Four hundred times a year, this panel carries the 310 mm aluminium fan of a Zone 1 air conditioner in the casing's front, where a rubbing wheel must not strike sparks; from the fan's axis, guard plates begin 175.5 mm above and below, the casing's flanges 261 mm to each side, and M5 nuts in their front plane sit at ±271 mm, at heights -160, 0 and 160. The 6 kg fan reaches 153 mm behind its mounting face, towards a partition 207 mm behind that plane, and needs M5 screws at ±191, ±22, an inlet ring (throat 203, mouth 233) on four 3 mm rivets (3.2 mm holes) on a 251 mm circle at 45°, and a guard on four M5 nuts on a 289 mm circle on the axes. A 434 × 318 mm filter lies 20 mm ahead of the plane on pressed-in posts (7.1 mm holes at ±160, ±152), and a pipe clip's M5 screw sits 192 right, 115 up. Two upright channels of 2 mm aluminium, 36 wide, 20 high and 340 long, are welded to the panel's front at ±191; the fan's screws pass through them, and they keep the fan from ringing at the 43 Hz at which it runs.

A flat panel would leave only 18 mm between filter and mouth. Air from the filter's outer parts would then squeeze through π × 233 × 18 = 13 200 mm², while the throat has 32 400. I sink the middle 25 mm, which opens this to π × 233 × 43 = 31 500 mm² and still leaves 207 - 25 - 153 = 29 mm behind the fan.

The tray is 512 mm wide outside, so it passes between the casing's flanges with 5 mm each side, and its rims reach 560 mm to take the six screws. It is 350 mm high, which leaves 0.5 mm to each guard plate.

The material is 2 mm aluminium 5052, as a rub between aluminium parts strikes no spark. It is laser-cut with all its holes, then bent from the outer rims inward, with the end walls last, given its two stiffeners by spot welding, and powder-coated. Guard holes are 6.4 mm for pressed-in nuts; screw holes are 6 mm, for adjustment.

The model, in OpenSCAD:

```openscad
// Fan panel. A tray that carries the ambient fan; aluminium, so that a rub of the wheel strikes no spark
// The origin is on the fan's axis, in the tray's rear face, where the fan is mounted; y points up and z to the front.
// The front plane of the casing's flanges is at z = 25.

$fn = 96;
eps = 0.01;

BOTH = [-1, 1];
WIDTH = 570;
HALF = WIDTH / 2;
FLANGE_HALF = HALF - 5;  // half width over the rims, which lie on the casing's flanges
EDGE = 14;  // from a panel's edge to its screws
M5_CLEAR = 6;
M5_CLINCH = 6.4;
RIVET_HOLE = 3.2;
FILTER_SCREWS = [320, 304];
FILTER_POST_D = 7.1;
HOT_JOINT = [205, -305, 705];
P_CLIP_REACH = 13;
RISER_CLIP_Z = 610;
AMBIENT_D = 310;
AMBIENT_EYE = 215;
AMBIENT_GAP = 5;
AMBIENT_PANEL = 2;
AMBIENT_Z = 495;
FAN_PANEL_HEIGHT = 350;
FAN_PANEL_SCREWS = [-160, 0, 160];
// the fan panel is a tray, in which the air from the whole filter gathers to the fan's mouth
RECESS = 25;
RECESS_HALF = 256;
RING_BELL = 14;
RING_FLANGE = 18;
STRAP_CLEAR = 18;
STRAP_FOOT = 28;
STRAP_SCREWS = 44;
STRAP_EDGE = 10;

mouth_d = AMBIENT_EYE - 2 * AMBIENT_GAP + 2 * RING_BELL;
guard_circle = mouth_d + 2 * (RING_FLANGE + STRAP_EDGE);
strap_span = AMBIENT_D + 2 * (STRAP_CLEAR + STRAP_FOOT - STRAP_EDGE);

t = AMBIENT_PANEL;
high = FAN_PANEL_HEIGHT / 2;
root = RECESS_HALF - 5 * t;
wide = RECESS_HALF - t - 0.5;
rim = RECESS + 4 * t;

module corners(size)
    for (i = BOTH, j = BOTH)
        translate([i * size[0] / 2, j * size[1] / 2])
            children();

module circle_of(diameter, count, start = 0)
    for (k = [0 : count - 1])
        rotate(start + 360 * k / count)
            translate([diameter / 2, 0])
                children();

module hole(d)
    cylinder(d = d, h = 10, center = true);

// The space above the tray's sheet, with its bends rounded; inset moves it in from the sheet's underside.
module hollow(inset = 0)
    offset(r = -t - inset) offset(r = 3 * t) offset(delta = -2 * t) {
        translate([-RECESS_HALF, 0])
            square([2 * RECESS_HALF, RECESS + t]);
        translate([-FLANGE_HALF - 10 * t, RECESS])
            square([2 * (FLANGE_HALF + 10 * t), 10 * t]);
    }

// The section of the tray, bent at an inner radius of t.
module strip()
    intersection() {
        difference() {
            hollow();
            hollow(t);
        }
        translate([-FLANGE_HALF, -t])
            square([2 * FLANGE_HALF, RECESS + 3 * t]);
    }

// A square bend of inner radius t along x with its leg up z; leg is the leg's outline.
module flange(length, leg) {
    rotate([90, 0, 90])
        linear_extrude(length, center = true)
            intersection() {
                square([3 * t + eps, 3 * t]);
                difference() {
                    offset(r = 2 * t) translate([2 * t, 2 * t]) square(10 * t);
                    offset(r = t) translate([2 * t, 2 * t]) square(10 * t);
                }
            }
    rotate([90, 0, 0])
        translate([0, 0, -t])
            linear_extrude(t)
                polygon(leg);
}

module panel()
    difference() {
        union() {
            difference() {
                rotate([90, 0, 0])
                    linear_extrude(2 * high, center = true)
                        strip();
                for (s = BOTH)
                    translate([0, s * high, 0])
                        cube([2 * (root + t), 6 * t, 4 * t], center = true);
            }
            for (a = [0, 180])
                rotate(a)
                    translate([0, -high, 0])
                        flange(2 * root, [
                            [root, 2 * t], [root, 3 * t], [wide, 4 * t], [wide, rim],
                            [-wide, rim], [-wide, 4 * t], [-root, 3 * t], [-root, 2 * t]
                        ]);
        }
        hole(mouth_d, $fn = 360);
        for (s = BOTH, y = FAN_PANEL_SCREWS)
            translate([s * (HALF - EDGE), y, RECESS])
                hole(M5_CLEAR);
        translate([HOT_JOINT[0] - P_CLIP_REACH, RISER_CLIP_Z - AMBIENT_Z, 0])
            hole(M5_CLEAR);
        corners([strap_span, STRAP_SCREWS])
            hole(M5_CLEAR);
        corners(FILTER_SCREWS)
            hole(FILTER_POST_D);
        circle_of(mouth_d + RING_FLANGE, 4, 45)
            hole(RIVET_HOLE);
        circle_of(guard_circle, 4)
            hole(M5_CLINCH);
    }

panel();
```
